- Holds the end of a Bowden sheath beside a lower-leg upright; 400 a year.
- Datum: ankle axis at the upright's centre; x outward to this bracket, z up, y across. Millimetres.
- Upright: 20 square, face at x 10. A ledge below reaches from x 10 to 13 at z 54, 13 wide.
- Two M3 bolts pass through the upright along x, at z 62 and 85; the bolts' grip ends at x 12.5.
- An M6 hollow adjusting screw lies on a line through (25.5, 85.7) and (22.5, 102.5), leaning 10° inward as it rises. The 1.6 mm cable runs on down that line.
- A clip saddle, 13.2 wide inside, sits square to the screw on the bracket's top at (22.5, 102.5).
- A guard is held by an M3 screw along y at (21.5, 75).
- Load: 750 N down the screw's axis, at every step.
- Room below z 86: x 29, y ±8.3.

The sheath pushes down with 750 N, well outside the upright. Carrying that in bolt shear could work two M3 holes loose, so the bracket stands on the ledge. The bolts only stop it tipping outward: about 14.5 N m about the ledge, over 31 mm, is some 470 N in the upper one.

6061 is milled from one side to its outline, then channelled from outside. The channels are 9.4 mm wide and leave a 2.5 mm base under the bolt heads and nuts, with 1.8 mm side walls. They also give the cable room below the screw.

A 7 mm rib between the channels ties the walls together and takes the guard's thread. Above z 92 the head is solid, for about 10 mm of M6 thread. That slanted thread is cut in a jig.

The outer edge is cut back to x 25 beside the rib, where the cable passes at about x 27. The top is square to the screw, so the saddle sits flat.

The model, in build123d:

```python
"""Sheath bracket. One each side of the upright. It stands on the ledge below, which takes the sheath's 750 N; the upper bolt holds it in with some 470 N."""

import math
from build123d import *

CLEAR = {2: 2.4, 3: 3.4, 4: 4.5, 5: 5.5}
TUBE = 20
SHOULDER_Z = 54
LEDGE_X = 13
PULLEY_D = 80
BRACKET_W = 13
BRACKET_BASE_X = 12.5
CHANNEL_W = 9.4
BRACKET = [(LEDGE_X, SHOULDER_Z), (25, 71, 6), (25, 82, 5), (34, 93, 3)]  # its outer edge, from the ledge up
BRACKET_RIB, BRACKET_HEAD_Z, BRACKET_BOLTS = 7, 92, (62, 85)
TENSIONER_LEAN = 10  # the tensioner is the adjusting screw; its line touches a circle of PULLEY_D round the ankle axis, and its heights count from there
TENSIONER_Z = (80, 101, 111)
SEAT_Z = 97
SEAT_X = (-12, 5.5)
COVER_SCREWS = [(-21.5, 75), (21.5, 75)]
CUT = Mode.SUBTRACT
STANDING = (Align.CENTER, Align.CENTER, Align.MIN)
BACK = (0, 1, 0)
PLUS_X = (1, 0, 0)


def facing(at, way):
    """A place whose z points the given way."""
    return Location(Plane(at, x_dir=BACK if abs(Vector(way).X) > 0.9 else Vector(way).cross(Vector(PLUS_X)).cross(Vector(way)), z_dir=way))


def rounded(corners):
    """The face inside corners (x, y) or (x, y, radius)."""
    points, arcs = [Vector(c[0], c[1]) for c in corners], []
    for k, corner in enumerate(corners):
        here, radius = points[k], corner[2] if len(corner) > 2 else 0
        a, b = (points[k - 1] - here).normalized(), (points[(k + 1) % len(points)] - here).normalized()
        half = math.radians(a.get_angle(b)) / 2
        reach = radius / math.tan(half)
        arcs.append((here + a * reach, here + (a + b).normalized() * (radius / math.sin(half) - radius), here + b * reach) if radius else (here,))
    edges = []
    for arc, following in zip(arcs, arcs[1:] + arcs[:1]):
        edges += [Edge.make_three_point_arc(*arc)] if len(arc) == 3 else []
        edges.append(Edge.make_line(arc[-1], following[0]))
    face = Face(Wire(edges))
    return face if face.normal_at().Z > 0 else -face


def slot(height, width):
    """An upright slot with round ends."""
    with BuildSketch() as sketch:
        SlotOverall(height, width, rotation=90)
    return sketch.sketch


def boss(at, way, d, length, mode=Mode.ADD):
    with Locations(facing(at, way)):
        Cylinder(d / 2, length, align=STANDING, mode=mode)


def hole(at, way, d, depth):
    boss(at, way, d, depth, CUT)


TENSIONERS = {s: Rot(0, -s * TENSIONER_LEAN, 0) * Pos(s * PULLEY_D / 2, 0, 0) for s in (-1, 1)}


def on_seat(x):
    """(x, z) on the bracket's top, so far outward of the tensioner's axis."""
    point = (TENSIONERS[1] * Pos(x, 0, SEAT_Z)).position
    return point.X, point.Z


def bracket_plan():
    inner = TUBE / 2, on_seat(0)[1] - (on_seat(0)[0] - TUBE / 2) * math.tan(math.radians(TENSIONER_LEAN))
    return rounded([(TUBE / 2, SHOULDER_Z), *BRACKET, on_seat(SEAT_X[1]), inner])


def bracket_channels():
    """Room for bolt heads, nuts and cable, below and above the rib."""
    rib = COVER_SCREWS[1][1]
    return [Pos(0, (low + high) / 2) * slot(high - low, CHANNEL_W) for low, high in ((SHOULDER_Z - CHANNEL_W, rib - BRACKET_RIB / 2), (rib + BRACKET_RIB / 2, BRACKET_HEAD_Z))]


with BuildPart() as part:
    extrude(Plane.XZ * bracket_plan(), amount=BRACKET_W / 2, both=True)
    with BuildSketch(Plane.YZ.offset(BRACKET_BASE_X)):
        add(bracket_channels())
    extrude(amount=2 * TUBE, mode=CUT)
    for z in BRACKET_BOLTS:
        hole((TUBE / 2, 0, z), PLUS_X, CLEAR[3], TUBE)
    x, z = COVER_SCREWS[1]
    hole((x, -BRACKET_W / 2, z), BACK, 3, BRACKET_W)
    with BuildSketch(Plane(TENSIONERS[1]).offset(SEAT_Z)):
        Circle(3)
    extrude(amount=TENSIONER_Z[0] - SEAT_Z, mode=CUT)

result = part.part
```
